Two cameras tilt together on a cross shaft, and each also turns about an upright axis. Design the holder between shaft and camera, one shape for both sides; four a year.

Datum is the tilt axis, at the head's middle. The shaft's end is 8 mm thick and lies 20 to 27 mm out. One holder is set by a flat on the shaft; the other must be turned to level its camera and then locked.

The camera's upright axis crosses the tilt axis 62.5 mm out. It runs in two bearings, 4 x 8 x 3 mm, whose flanges rest 28 mm above and below. The camera frame is 41 mm high and 6 mm thick. Its drive ring and posts sweep a radius of 34 mm, up to 16.5 mm from mid-height. The frame must be stopped at 47 degrees each way.

The camera's motor is clamped to a flat face 23 mm behind the tilt axis. Someone may push an eye back with 50 N.

The camera needs a bearing above and below and a free sweep between, so the holder is a fork: a web at the shaft and two arms, 42 mm apart. The web ends 27 mm out and the sweep begins at 28.5 mm, which leaves 1.5 mm. The 41 mm frame has 0.5 mm above and below.

Web and arms are 7 mm thick, milled from one block of 6061 so that both bearing bores stay in line. If one arm takes all 50 N, 35.5 mm from the web, its 7 x 7 mm section sees 31 MPa. The arms' rear faces lie at 23 mm and have M2.5 threads for the motor's clamp.

The shaft passes through a lug of 10 mm radius, slit on one side and pinched by an M2.5 screw. An M3 set screw bears on the flat or the round, so the same piece can be clocked or levelled. Turned over, it fits the other side. A 3 mm pin, 6.6 mm behind the upright axis, meets the frame's back at both ends of travel.

CAD program (build123d, mm):

```python
"""Eye fork. The right fork; turned over, it is the left one."""

import math
from build123d import *

BASELINE = 125
EYE_X = BASELINE / 2
SWING = {"lean": 35, "pitch": 35, "pan": 60, "roll": 25, "tilt": 40, "left eye": 45, "right eye": 45}
OVERRUN = 2  # degrees from the end of a range, which is the controller's, to its hard stop
PLATE = 6
LEAD_IN = 0.3
PITCH_OF = {2: 0.4, 2.5: 0.45, 3: 0.5, 4: 0.7, 5: 0.8, 8: 1, 12: 1, 20: 1.5, 25: 1.5}
CLEARANCE_OF = {2: 2.2, 2.5: 2.9, 3: 3.4, 4: 4.5, 5: 5.5}
SUNK_HEAD = 2.24  # ISO 10642, times the thread
DOWEL_D, DOWEL_L = 3, 8
TIGHT, SNUG = 0.02, 0.01  # grip of a bore on a dowel, P7, and on a bearing, M7
EYE_BEARING = (4, 8, 3, 9.2, 0.6)  # MF84
SHAFT_END = 8
X, Y, Z = Vector(1, 0, 0), Vector(0, 1, 0), Vector(0, 0, 1)


def spots(normal, points):
    """Places on a face, each with its z pointing out of the face."""
    across = Y if abs(normal.X) > 0.99 else X
    return [Plane(point, x_dir=across, z_dir=normal).location for point in points]


def deeper(places, depth):
    return [place * Pos(0, 0, -depth) for place in places]


def on_axis(x, normal=-X):
    return spots(normal, [(x, 0, 0)])[0]


FORK_X, FORK_BAR, FORK_HALF, FORK_Y, FORK_CORNER, FINGER_R, LUG_R = 20, 7, 28, 16, 3, 8, 10
FORK_REAR, FORK_OPENING = FORK_Y + FORK_BAR, FORK_HALF - FORK_BAR
FORK_SET_SCREW = spots(-Y, [(FORK_X + FORK_BAR / 2, -LUG_R, 0)])
FORK_PINCH, FORK_SLIT = spots(Y, [(FORK_X + FORK_BAR / 2, FORK_REAR, -6.6)]), 1.5
PIVOT_SEATS = spots(Z, [(EYE_X, 0, FORK_HALF)]) + spots(-Z, [(EYE_X, 0, -FORK_HALF)])
CLAMP_TAB = 4
CLAMP_SCREW_X = (41.5, 47)
CLAMP_LEVEL = FORK_HALF - FORK_BAR / 2
CLAMP_SCREWS = spots(Y, [(x, FORK_REAR + CLAMP_TAB, 0) for x in CLAMP_SCREW_X])
EYE_STOP_Y = (PLATE + DOWEL_D) / 2 / math.cos(math.radians(SWING["left eye"] + OVERRUN))  # the frame's back meets this pin at both ends
EYE_STOP = spots(-Z, [(EYE_X, EYE_STOP_Y, -FORK_HALF)])
DOWN = (Align.CENTER, Align.CENTER, Align.MAX)


def side_plane(x):
    """Sketch plane across x: the sketch's axes are y and z, and it extrudes toward +x."""
    return Plane.YZ.offset(x)


def front_plane(y):
    """Sketch plane across y: the sketch's axes are x and z, and it extrudes toward -y."""
    return Plane.XZ.offset(-y)


def drilled(places, d, depth, point=False):
    with Locations(*places):
        Cylinder(d / 2, depth, align=DOWN, mode=Mode.SUBTRACT)
    if point:
        with Locations(*deeper(places, depth)):
            Cone(0, d / 2, 0.3 * d, align=DOWN, mode=Mode.SUBTRACT)


def countersunk(places, d, mouth):
    with Locations(*places):
        Cone(d / 2, mouth / 2, (mouth - d) / 2, align=DOWN, mode=Mode.SUBTRACT)


def clearance_holes(places, thread, depth, sunk=False):
    drilled(places, CLEARANCE_OF[thread], depth)
    if sunk:
        countersunk(places, CLEARANCE_OF[thread], SUNK_HEAD * thread)


def tapped_holes(places, thread, depth, blind=True):
    drilled(places, thread, depth)
    if blind:
        drilled(places, thread - PITCH_OF[thread], depth + 2 * PITCH_OF[thread], point=True)


def dowel_holes(places, depth=DOWEL_L / 2 + 0.5, blind=True, tight=False, d=DOWEL_D):
    pilot_bore(places, d - TIGHT * tight, depth)
    if blind:
        drilled(places, d - 0.2, depth + 0.6, point=True)


def pilot_bore(places, d, depth):
    drilled(places, d, depth)
    countersunk(places, d, d + 2 * LEAD_IN)


def corners_at(sketch, *points):
    return [sketch.vertices().sort_by_distance((*point, 0))[0] for point in points]


end, root = EYE_X + FINGER_R, FORK_X + FORK_BAR
with BuildPart() as fork:
    with BuildSketch(Plane.XY.offset(-FORK_HALF)) as plan:
        Polygon((FORK_X, FORK_Y), (EYE_X - FINGER_R, FORK_Y), (EYE_X - FINGER_R, 0), (end, 0), (end, FORK_REAR), (FORK_X, FORK_REAR), align=None)
        with Locations((EYE_X, 0)):
            Circle(FINGER_R)
        fillet(corners_at(plan, (EYE_X - FINGER_R, FORK_Y)), 6.5)
    extrude(amount=2 * FORK_HALF)
    with BuildSketch(front_plane(FORK_REAR)), Locations((root, 0)):
        RectangleRounded(2 * EYE_X, 2 * FORK_OPENING, FORK_CORNER, align=(Align.MIN, Align.CENTER))
    extrude(amount=FORK_REAR + FINGER_R, mode=Mode.SUBTRACT)
    with BuildSketch(side_plane(FORK_X)) as lug:
        Circle(LUG_R)
        Rectangle(FORK_Y, 2 * LUG_R, align=(Align.MIN, Align.CENTER))
        with Locations((FORK_Y, 0)):
            Rectangle(FORK_BAR, 2 * FORK_OPENING, align=(Align.MIN, Align.CENTER))
        fillet(corners_at(lug, (FORK_Y, LUG_R), (FORK_Y, -LUG_R)), FORK_CORNER)
    extrude(amount=FORK_BAR)
    pilot_bore([on_axis(FORK_X)], SHAFT_END, FORK_BAR)
    tapped_holes(FORK_SET_SCREW, 3, LUG_R, blind=False)
    with Locations((FORK_X, 0, 0)):
        Box(FORK_BAR, FORK_SLIT, LUG_R + 1, align=(Align.MIN, Align.CENTER, Align.MAX), mode=Mode.SUBTRACT)
    clearance_holes(FORK_PINCH, 2.5, FORK_REAR)
    tapped_holes(FORK_PINCH, 2.5, FORK_REAR + LUG_R, blind=False)
    pilot_bore(PIVOT_SEATS, EYE_BEARING[1] - SNUG, FORK_BAR)
    dowel_holes(EYE_STOP, FORK_BAR, blind=False, tight=True)
    tapped_holes([Pos(0, 0, s * CLAMP_LEVEL) * hole for hole in deeper(CLAMP_SCREWS, CLAMP_TAB) for s in (-1, 1)], 2.5, 4.7)

result = fork.part
```
